- Closes one end of a robot boom and lets its cables through; each boom needs two, so 200 a year.
- The boom is a square steel tube, 180 mm outside with 5 mm walls and inner corners of 5 mm radius. The plate goes inside, flush with the tube's end, and stays for good.
- Datum: the tube's centre. The cables pass 40 mm ahead of it, in a rubber grommet made for a 70 mm hole in a 5 mm wall.
- An M8 earth screw with a ring terminal 16 mm across must be reachable beside the grommet.
- No load but the cables' weight and tug. Painted arm, indoors.

The plate is welded in, so it is S355 like any good weldable plate, and it is laser cut flat. The grommet sets the thickness at 5 mm. The tube's inside measures 170 mm; the plate is 169.6 mm square with 5 mm corners, so it drops into a tube of nominal size with 0.2 mm all round and the weld closes the gap. Bought tube of this size can stray by more than 1 mm, and then the plate as drawn may not go in. So measure the inside and the corners of each batch of tube before the plates are cut, size their outline to keep the 0.2 mm, and grind away any seam inside the tube where the plate sits.

The 70 mm hole sits 40 mm off centre, where the cables run. That leaves about 10 mm of plate to the front edge, enough for the grommet's rim. The M8 thread is cut directly in the plate, 50 mm ahead of the centre and 60 mm to one side. From there the hole's edge is 26 mm away, so the ring terminal lies flat and clear of the rubber. Paint goes on after welding, with the thread and a circle of 20 mm round it masked on the outer face: the ring terminal must lie on bare steel, or the paint may cut the arm off from earth.

The model, in build123d:

```python
"""Boom end plate. With a hole for the harness's grommet, and a thread for an earth stud."""

from build123d import *

LINK_W = 180
LINK_WALL = 5
LINK_CORNER = 10
END_T, END_PLAY = 5, 0.2  # plates that close the tubes
BOOM_CABLE_AT = (-40, 0)
BOOM_STUD = (-50, -60)
ARM_CABLE_D = 70
DOWN = (Align.CENTER, Align.CENTER, Align.MAX)


def hole(d, depth):
    Cylinder(d / 2, depth, align=DOWN, mode=Mode.SUBTRACT)


def make_link_end_plate():
    """Welded flush into the tube's end."""
    wide = LINK_W - 2 * (LINK_WALL + END_PLAY)
    with BuildPart() as p:
        with BuildSketch():
            RectangleRounded(wide, wide, LINK_CORNER - LINK_WALL)
        extrude(amount=END_T)
    return p.part


with BuildPart() as p:
    add(make_link_end_plate())
    with Locations((*BOOM_CABLE_AT, END_T)):
        hole(ARM_CABLE_D, END_T)
    with Locations((*BOOM_STUD, END_T)):
        hole(8, END_T)

result = p.part
```
